Datum: the pivot axis; x outward along the arm, z up.
- Holds one fold-down rotor arm at a corner of a drone's frame.
- Frame plates, 2 mm thick, lie at z = -8 and z = 32 and reach out to x = -32. Side walls end 18.3 mm either side of the middle.
- The arm turns on a 6 mm cross pin. Its two tongues measure 26.6 mm over their bushes.
- The arm's 35 mm square flange stands 8 mm outboard of the pivot, centred 8.5 mm above it. Open, the arm points 5° up; it folds 95° down.
- A 5 mm latch bolt crosses the hinge and slides from 20.5 to 28.5 mm from the pivot, on a line at 150° from x.
- Two 7 mm cables pass side by side at z = 21.
- Thrust: 160 N up, 369 mm out, so 59 N m.
- Outdoors. 400 a year.

Thrust turns the arm up against this piece, so the ends of its cheeks are the stop. They are square to the open arm and meet the flange from 14 mm above the pivot; at a mean lever of 20 mm they take 3 kN. That calls for 7075-T6, milled from a block.

The cheeks are 36 mm apart outside and 4.5 mm thick, which leaves 27 mm for the tongues. Pockets thin them to 2 mm in places, to save weight. Round the pivot their noses are cut back by 0.3 mm, so that the flange swings clear, and the floor stops at x = -22 to let the tongues through.

Behind, the channel narrows to 19 mm. Its 8.5 mm walls hold M3 threads and two 4 mm dowels for each plate. The dowels take 160 × 0.422 / 0.040 = 1.7 kN a plate, which screws in clearance holes would let slip.

The part in build123d (millimetres):

```python
"""Fork."""

import math
from build123d import *

UP, DOWN = (Align.CENTER, Align.CENTER, Align.MIN), (Align.CENTER, Align.CENTER, Align.MAX)
SIDES = (-1, 1)
EDGE = 0.3
DOWEL_D = 4
DOWEL_DEPTH = 7
DOWEL_FIT = 0.02
BAY_H = 40
PIVOT_UP = 8
PIVOT_D = 6
DIHEDRAL = 5
FORK_L, FORK_W, CHEEK_T, FORK_FLOOR = 73, 36, 4.5, 3
FORK_ROOT, FORK_CHANNEL, FORK_FLOOR_END, FORK_FLARE = -34, 19, -22, (6.5, 22)  # the mouth widens from there, at that angle
FORK_SCREW_X, FORK_SCREW_Y, FORK_THREAD, FORK_DOWEL_X = (-40, -66), 13.8, 9, -53
CHEEK_POCKETS = [((-22, 25), 14, 8), ((-22, 0), 12, 7), ((-7.5, 20), 5.5, 10), ((1.5, 19), 5.5, 9)]  # middle, length, height
CHEEK_POCKET_DEPTH, CHEEK_POCKET_R = 2.5, 2.6
CHEEK_RELIEF, OPEN_STOP, FOLDED_STOP = 0.3, 14, 4  # the flange swings clear of the cheeks' noses; the stop faces begin that far above and behind the pivot
LATCH_D, LATCH_R, LATCH_ANGLE, LATCH_TRAVEL, LATCH_PLAY = 5, 20.5, 150, 8, 0.1


def polar(r, angle):
    return r * math.cos(math.radians(angle)), r * math.sin(math.radians(angle))


def turned(p, angle):
    c, s = polar(1, angle)
    return p[0] * c - p[1] * s, p[0] * s + p[1] * c


def tan(angle):
    return math.tan(math.radians(angle))


FORK_SCREWS = [(x, s * FORK_SCREW_Y) for x in FORK_SCREW_X for s in SIDES]
FORK_DOWELS = [(FORK_DOWEL_X, s * FORK_SCREW_Y) for s in SIDES]


def cheek_outline():
    """The ends of the cheeks are square to the open arm; the folded arm's flange lies under them."""
    top, stop, nose = BAY_H - PIVOT_UP, PIVOT_UP, PIVOT_UP - CHEEK_RELIEF
    with BuildSketch() as side:
        with BuildLine():
            Polyline(polar(nose, DIHEDRAL), turned((stop, OPEN_STOP), DIHEDRAL), (stop / math.cos(math.radians(DIHEDRAL)) - top * tan(DIHEDRAL), top),
                     (-FORK_L, top), (-FORK_L, -stop), (-FOLDED_STOP, -stop), (0, -nose))
            ThreePointArc((0, -nose), polar(nose, -45), polar(nose, DIHEDRAL))
        make_face()
        chamfer(side.vertices().group_by(Axis.Y)[-1].sort_by(Axis.X)[-1], 2)
    return side.sketch


def fork_channel():
    gap, (mouth, flare) = FORK_W - 2 * CHEEK_T, FORK_FLARE
    widths = (-FORK_L - 10, FORK_CHANNEL), (FORK_ROOT, FORK_CHANNEL), (FORK_ROOT + 8, gap), (mouth, gap), (20, gap + 2 * (20 - mouth) * tan(flare))
    with BuildSketch() as plan:
        Polygon(*[(x, s * w / 2) for s in SIDES for x, w in widths[::-s]], align=None)
        fillet([v for v in plan.vertices() if -FORK_L < v.X < 0], 8)
    return plan.sketch


with BuildPart() as fork:
    extrude(Plane.XZ * cheek_outline(), amount=FORK_W / 2, both=True)
    extrude(Plane.XY.offset(FORK_FLOOR - PIVOT_UP) * fork_channel(), amount=BAY_H, dir=(0, 0, 1), mode=Mode.SUBTRACT)
    with BuildSketch():  # open below for the tongues
        with Locations((FORK_FLOOR_END, 0)):
            RectangleRounded(40, FORK_W - 2 * CHEEK_T, 6.2, align=(Align.MIN, Align.CENTER))
    extrude(amount=-BAY_H, mode=Mode.SUBTRACT)
    with BuildSketch(Plane.XZ):
        Circle(PIVOT_D / 2)
        with Locations(polar(LATCH_R + LATCH_TRAVEL / 2, LATCH_ANGLE)):
            SlotCenterToCenter(LATCH_TRAVEL, LATCH_D + LATCH_PLAY, rotation=LATCH_ANGLE)
    extrude(amount=FORK_W, both=True, mode=Mode.SUBTRACT)
    chamfer([e for e in fork.edges().filter_by(GeomType.CIRCLE) if abs(e.radius - PIVOT_D / 2) < 0.01 and abs(e.center().Y) > FORK_W / 2 - 0.1], EDGE)
    for s in SIDES:
        with BuildSketch(Plane.XZ.offset(s * FORK_W / 2)):
            for middle, length, height in CHEEK_POCKETS:
                with Locations(middle):
                    RectangleRounded(length, height, CHEEK_POCKET_R)
        extrude(amount=-s * CHEEK_POCKET_DEPTH, mode=Mode.SUBTRACT)
    for z, way in ((BAY_H - PIVOT_UP, DOWN), (-PIVOT_UP, UP)):
        with Locations(*[(x, y, z) for x, y in FORK_SCREWS]):
            Cylinder(1.5, FORK_THREAD, align=way, mode=Mode.SUBTRACT)  # M3
        with Locations(*[(x, y, z) for x, y in FORK_DOWELS]):  # the dowels take the arm's moment into the plates
            Cylinder((DOWEL_D - DOWEL_FIT) / 2, DOWEL_DEPTH, align=way, mode=Mode.SUBTRACT)

result = fork.part
```
